Petrol for a remote mower is carried here, at least 6.5 litres of it. The vessel stands in a steel tray, 368 mm wide inside and 240 mm from front to rear, on foam that is 4 mm thick when squeezed, with the same foam at both ends. Two 25 mm wide straps cross it from front to rear, 115 mm to each side of its centre. The hood is 230 mm above the tray floor, and a filler neck with cap, 29 mm high on a 76 mm flange, has to fit below it. The fuel tap, with a 22 mm flange and a 14 mm bushing, leaves downward 55 mm to the right of the centre and 48 mm behind it. Slopes reach 30 degrees, shocks 3 g; 300 are needed a year.

At 300 a year a blow mould is hard to pay off, and a welded steel tank can rust and leak at its seams. Rotomoulding in HDPE needs only a simple mould and gives a seamless body.

The tray's 368 mm less two 4 mm foam layers leaves 360 mm of length. With 170 mm depth, 138 mm height and a 4 mm wall, the tank holds 7.2 litres. Neck and cap then end about 59 mm below the hood.

All edges have a 25 mm radius, which lets the powder flow and the straps lie snugly. It could hardly be larger: the tap's flange reaches 59 mm from the middle, and the flat of the floor ends at 60.

Two holes are drilled after moulding: 46 mm in the middle of the top, under the neck, and 14 mm in the floor for the tap's bushing.

CAD program (OpenSCAD, mm):

```openscad
// Tank. The origin is the middle of its underside; x is the machine's left, y its rear, z up.

$fn = 96;

TANK = [360, 170, 138];
TANK_R = 25;
TANK_WALL = 4;
NECK_D = 56;
OUTLET_D = 14;
OUTLET = [-55, 48];
FILLER_D = NECK_D - 2 * TANK_WALL - 2;
CORNER_FN = 40;
eps = 0.01;

module disc(d, z0, z1, at = [0, 0]) {
    translate([at[0], at[1], z0])
        cylinder(d = d, h = z1 - z0);
}

// A ball with vertices at its poles, so that the hull reaches its full height.
module ball(r) {
    rotate_extrude()
        intersection() {
            circle(r);
            translate([0, -r]) square([r, 2 * r]);
        }
}

module tank_body(inset = 0) {
    corner = TANK / 2 - [TANK_R, TANK_R, TANK_R];
    translate([0, 0, TANK[2] / 2])
        hull()
            for (x = [-1, 1], y = [-1, 1], z = [-1, 1])
                translate([x * corner[0], y * corner[1], z * corner[2]])
                    ball(TANK_R - inset, $fn = CORNER_FN);
}

difference() {
    tank_body();
    disc(FILLER_D, TANK[2] - TANK_WALL - eps, TANK[2] + eps);
    disc(OUTLET_D, -eps, TANK_WALL + eps, OUTLET);
    tank_body(TANK_WALL);
}
```
